The moving end of an energy chain has to travel with a robot arm's mounting plate, 900 mm up and down. This part links the two.

Positions are from the arm's axis, on the top face of the mounting plate:
- Two M5 threads in that face, at (−92, −62) and (−80, −77).
- The chain hangs at (−118, −20), over a notch in the plate. Its end is an M25 gland with a 30 mm hexagon below and a 30 mm nut above. The gland's thread is 12 mm long and the nut 5 mm thick.
- The arm's round foot, 95 mm in radius, stands on the same face and must stay clear.
- Pull of chain and cables: 50 N at most, if something snags.
- People work beside it, so no sharp corners on the outside.

100 are needed a year.

Both fixings lie on one level, so the holder can be flat: one laser-cut piece of 3 mm S235, with no folds.

It reaches from the two screws round the arm's foot to the chain. The inner edge is cut in straight facets that stay about 2 mm outside the foot's 95 mm radius. The two outer corners by the chain are rounded to 20 mm, and the other free corners to 4 mm.

The weakest section, through the first screw hole, has about 24 mm of metal. A 50 N pull, 49 mm away from it, gives 2,450 / (24 × 3² / 6) = 68 MPa, well under the steel's 235. The sheet and the 5 mm nut use 8 mm of the gland's 12 mm thread.

The gland's hole is 25.5 mm. The two screw holes are 5.5 mm, and because they are 19 mm apart the plate cannot swing when the chain tugs sideways.

CAD program (FreeCAD, mm):

```python
"""Chain holder. Carries the energy chain's moving end in the mounting plate's notch."""

import math
import FreeCAD as App
import Part
from FreeCAD import Vector

CHAIN_AT = (-118, -20)
CHAIN_END_THREAD = 25
CHAIN_BRACKET_T = 3
CLEARANCE = {3: 3.4, 4: 4.5, 5: 5.5, 6: 6.6, 8: 9, 10: 11, 12: 13.5}


def polar(r, angle, z=0):
    return Vector(r * math.cos(math.radians(angle)), r * math.sin(math.radians(angle)), z)


def outline(points):
    """A closed face through points; a third number rounds that corner."""
    corners = [Vector(p[0], p[1], 0) for p in points]
    starts, ends, arcs = [], [], []
    for i, p in enumerate(points):
        corner = corners[i]
        start, end, arc = corner, corner, None
        if len(p) > 2:
            r = p[2]
            back = (corners[i - 1] - corner).normalize()
            ahead = (corners[(i + 1) % len(corners)] - corner).normalize()
            half = back.getAngle(ahead) / 2
            start = corner + back * (r / math.tan(half))
            end = corner + ahead * (r / math.tan(half))
            middle = corner + (back + ahead).normalize() * (r / math.sin(half) - r)
            arc = Part.Arc(start, middle, end).toShape()
        starts.append(start)
        ends.append(end)
        arcs.append(arc)

    edges = []
    for i, arc in enumerate(arcs):
        if arc:
            edges.append(arc)
        edges.append(Part.LineSegment(ends[i], starts[(i + 1) % len(starts)]).toShape())
    return Part.Face(Part.Wire(edges))


def holes(shape, places, d, deep):
    """Holes that start at the places and run down along z."""
    return shape.cut([Part.makeCylinder(d / 2, deep, place, Vector(0, 0, -1)) for place in places])


def holder_screws(z):
    return [polar(111, angle, z) for angle in (214, 224)]


holder = outline([(-141, 3, 20), (-97, 3, 4), (-97, -30), (-86, -47), (-64, -76, 4), (-81, -94, 4), (-141, -38, 20)]).extrude(Vector(0, 0, CHAIN_BRACKET_T))
holder = holes(holder, holder_screws(CHAIN_BRACKET_T), CLEARANCE[5], CHAIN_BRACKET_T)
holder = holes(holder, [Vector(*CHAIN_AT, CHAIN_BRACKET_T)], CHAIN_END_THREAD + 0.5, CHAIN_BRACKET_T)

result = holder
Part.show(result)
```
